Needed: the inner link of a prosthetic thumb, 50 a year. It swings in a forked lug on the palm and carries the thumb's tip. Datum: the base pivot, in the lug's directions, with "behind" meaning toward the palm.

- Lug: 6.4 mm slot, 5 mm pin, cheeks rounded to 7.5 mm about the pivot, flat underside 7.5 mm below it.
- A ledge in the lug lies 1.5 mm below the pivot and begins 7 mm behind it. There is room over it to 10.5 mm. The open thumb rests here, 45° below the lug's line.
- It closes by 40°, and stops on the lug's underside.
- Tip: 5 mm pin 28 mm from the base pivot, in a fork with a 6.4 mm slot and ends of 6.5 mm radius. It stops on the link both ways. Open, it hangs 15° below the link's line and bears on shoulders above the pin, 4.2 mm back along the link. It closes by 60°, until it meets the underside of the link's front tongue.
- A 1 mm cord closes the thumb. It must run free under the lug, 10 to 13 mm off the pivot. A 1.5 mm elastic passes above both pivots.
- A knock on the open thumb gives 1.7 N m at the base.

The hard case is the knock, which the ledge must take. The link has a heel reaching 9.5 mm behind the pivot, so it overlaps the ledge by 2.5 mm across its 6 mm width. With a lever of 8.25 mm, 1.7 N m gives 206 N there, or 14 MPa. The cord groove is filled in at the heel so that the full width bears. It remains the likeliest place to crack.

The link is ABS, printed solid on its back with its layers along its length. The rear tongue needs a support. Bores are drilled to 5.1 mm.

The cord's tunnel ends 14 mm short of the base pivot, with a rounded floor. From there the cord can hang clear of the hub and keep its long lever under the lug. At the end of closing, shoulders on the 14 mm wide block lie flat on the lug's underside, on either side of the cord.

The part in FreeCAD (millimetres):

```python
"""Thumb link. Open, its heel rests on the ledge in the lug; closed, its shoulders lie on the lug's underside.
Origin on the base pivot, but in the link's own directions: it points to -X with its back up. The lug's directions, in which HEEL is given
for the open thumb, are then turned 45 degrees from these."""

import FreeCAD as App
import Part
from FreeCAD import Vector
from math import cos, radians, sin, tan

THUMB_LINK_LENGTH = 28
THUMB_DROOP = 45
THUMB_TRAVEL = 40
PIVOT_BORE = 5.3
DIGIT_BORE = 5.1  # close, so that index and thumb don't give way sideways in the pinch
LEAD_IN = 0.4
TENDON_D = 1
PASSAGE_D = 2.2
TENDON_Z, ELASTIC_Z = -3.1, 4.8  # from the line of a digit's pivots
HUB_GROOVE_W, HUB_R = 2, 3.9  # their way round a pivot, between cheeks of 2 mm that bear a knock from the side
TURN_R = 3.5
MOUTH_TURN = 60
DIGIT_W, LINK_W, LINK_TOP, DIGIT_BOTTOM, LINK_EDGE = 15, 14, 7.5, -6.5, 2
TONGUE_W = 6
TONGUE_R, TONGUE_RISE, SLOT_R = 7, 0.5, 7.9
ROOT_R = 6.5
FORK_R = 6.5
SWING_GAP = 0.5
SHOULDER_BACK, BLOCK_START = 4.2, 5.5
SHOULDER_START = 5  # under the pivot the block starts nearer, so that its closing stop runs on to its underside
FRONT_MOUTH = 9
THUMB_MOUTH = 14
HEEL_REACH, HEEL_Z = 9.5, -1.5  # the heel is the thumb's opening stop
HEEL = [(0, HEEL_Z), (HEEL_REACH, HEEL_Z), (HEEL_REACH, 1.5), (8.6, HUB_R), (5.5, ROOT_R), (0, ROOT_R)]
LUG_R = 7.5


def plate(points, width):
    """A plate with its outline through points (x, z), centred on y = 0."""
    corners = [Vector(x, -width / 2, z) for x, z in points]
    return Part.Face(Part.makePolygon(corners + corners[:1])).extrude(Vector(0, width, 0))


def disc(x, z, radius, width):
    """A round plate about (x, z), centred on y = 0."""
    return Part.makeCylinder(radius, width, Vector(x, -width / 2, z), Vector(0, 1, 0))


def way_through(points, radius):
    edges, start = [], points[0]
    for before, corner, after in zip(points, points[1:], points[2:]):
        back = (before - corner).normalize()
        onward = (after - corner).normalize()
        half = back.getAngle(onward) / 2
        reach = radius / tan(half)
        middle = corner + (back + onward).normalize() * (radius / sin(half) - radius)
        turn_start, turn_end = corner + back * reach, corner + onward * reach
        edges.append(Part.LineSegment(start, turn_start).toShape())
        edges.append(Part.Arc(turn_start, middle, turn_end).toShape())
        start = turn_end
    edges.append(Part.LineSegment(start, points[-1]).toShape())
    return Part.Wire(edges)


def passage(*points, d=PASSAGE_D, radius=TURN_R):
    """A cord's tunnel through points, with rounded turns."""
    profile = Part.Wire([Part.Circle(points[0], points[1] - points[0], d / 2).toShape()])
    return way_through(points, radius).makePipeShell([profile], True, False)


def tunnel_mouth(x, way):
    """A digit's tendon tunnel curves down where it opens toward way * X, so that its floor ends in a round."""
    return [Vector(x + way * TURN_R / tan(radians(MOUTH_TURN)), 0, TENDON_Z - TURN_R), Vector(x, 0, TENDON_Z)]


def pivot_bore(x, z, y0, y1, d=PIVOT_BORE):
    """A running bore for a binding post, with a lead-in at both mouths."""
    r, mouth = d / 2, d / 2 + 2 * LEAD_IN
    outline = [(0, y0 - LEAD_IN), (mouth, y0 - LEAD_IN), (r, y0 + LEAD_IN), (r, y1 - LEAD_IN), (mouth, y1 + LEAD_IN), (0, y1 + LEAD_IN)]
    corners = [Vector(px, py, 0) for px, py in outline]
    bore = Part.Face(Part.makePolygon(corners + corners[:1])).revolve(Vector(0, 0, 0), Vector(0, 1, 0), 360)
    return bore.translated(Vector(x, 0, z))


def drooped(points, angle):
    """Points (x, z) about a pivot, as seen from a piece that droops by angle."""
    c, s = cos(radians(angle)), sin(radians(angle))
    return [(x * c + z * s, z * c - x * s) for x, z in points]


def link(length, nose_r, closed, rear_mouth, heel, fillings=()):
    """A digit's first link: a block between two tongues. Turned down by closed, its shoulders lie flat on the underside of the knuckle.
    Origin on the rear pivot; fillings are plates that fill the rear tongue's groove."""
    height = LINK_TOP - DIGIT_BOTTOM
    block = Part.makeBox(length - SHOULDER_START - SHOULDER_BACK, LINK_W, height,
                         Vector(SHOULDER_BACK - length, -LINK_W / 2, DIGIT_BOTTOM))
    block = block.makeFillet(LINK_EDGE, [e for e in block.Edges if e.BoundBox.XLength > 1])
    # Hollows in which the knuckle and the fork swing
    hollow_w, fork = 2 * DIGIT_W, FORK_R + SWING_GAP
    part = block.cut([
        disc(0, 0, nose_r + SWING_GAP, hollow_w),
        plate([(-BLOCK_START, 0), (BLOCK_START, 0), (BLOCK_START, height), (-BLOCK_START, height)], hollow_w),
        plate(drooped([(0, 0), (0, -nose_r), (height, -nose_r), (height, 0)], closed), hollow_w),
        disc(-length, 0, fork, hollow_w),
        plate([(-length - fork, -height), (-length + fork, -height), (-length + fork, 0), (-length - fork, 0)], hollow_w),
    ])
    # Front tongue, and rear tongue with its heel
    tongue = plate([(-length, DIGIT_BOTTOM), (0, DIGIT_BOTTOM), (0, 0), (-BLOCK_START, LINK_TOP), (-length, LINK_TOP)], TONGUE_W)
    tongue = tongue.multiFuse([disc(-length, TONGUE_RISE, TONGUE_R, TONGUE_W), disc(0, 0, ROOT_R, TONGUE_W), heel]).removeSplitter()
    part = part.fuse(tongue).removeSplitter()
    # Open grooves run right round both hubs, so that the cords are free at every angle
    front, roof = FRONT_MOUTH - length, TENDON_Z + TENDON_D / 2
    front_groove = plate([(-length - SLOT_R, -height), (front, -height), (front, roof), (HUB_R / 2 - length, -HUB_R), (-length, -HUB_R),
                          (-length, ELASTIC_Z), (-length - SLOT_R, ELASTIC_Z)], HUB_GROOVE_W)
    rear_groove = plate([(-rear_mouth, roof), (-rear_mouth, -height), (height, -height), (height, height), (-BLOCK_START, height),
                         (-BLOCK_START, HUB_R), (0, HUB_R), (0, -HUB_R), (-HUB_R / 2, -HUB_R)], HUB_GROOVE_W)
    part = part.cut(front_groove.cut(disc(-length, 0, HUB_R, HUB_GROOVE_W)))
    part = part.cut(rear_groove.cut(disc(0, 0, HUB_R, HUB_GROOVE_W)))
    for filling in fillings:
        part = part.fuse(filling).removeSplitter()
    part = part.cut(passage(*tunnel_mouth(-rear_mouth, 1), *tunnel_mouth(front, -1)[::-1]))
    part = part.cut(passage(Vector(HUB_R, 0, ELASTIC_Z), Vector(-length - SLOT_R, 0, ELASTIC_Z)))
    for x in (0, -length):
        part = part.cut(pivot_bore(x, 0, -TONGUE_W / 2, TONGUE_W / 2, DIGIT_BORE))
    return part.removeSplitter()


heel = plate(drooped(HEEL, THUMB_DROOP), TONGUE_W)
web = disc(0, 0, ROOT_R, TONGUE_W).cut(Part.makeBox(DIGIT_W, DIGIT_W, DIGIT_W, Vector(-DIGIT_W / 2, -DIGIT_W / 2, HEEL_Z)))
web = web.fuse(plate(drooped([*HEEL[:4], (0, HUB_R)], THUMB_DROOP), TONGUE_W)).removeSplitter()

result = link(THUMB_LINK_LENGTH, LUG_R, THUMB_DROOP + THUMB_TRAVEL, THUMB_MOUTH, heel, [web])
Part.show(result)
```
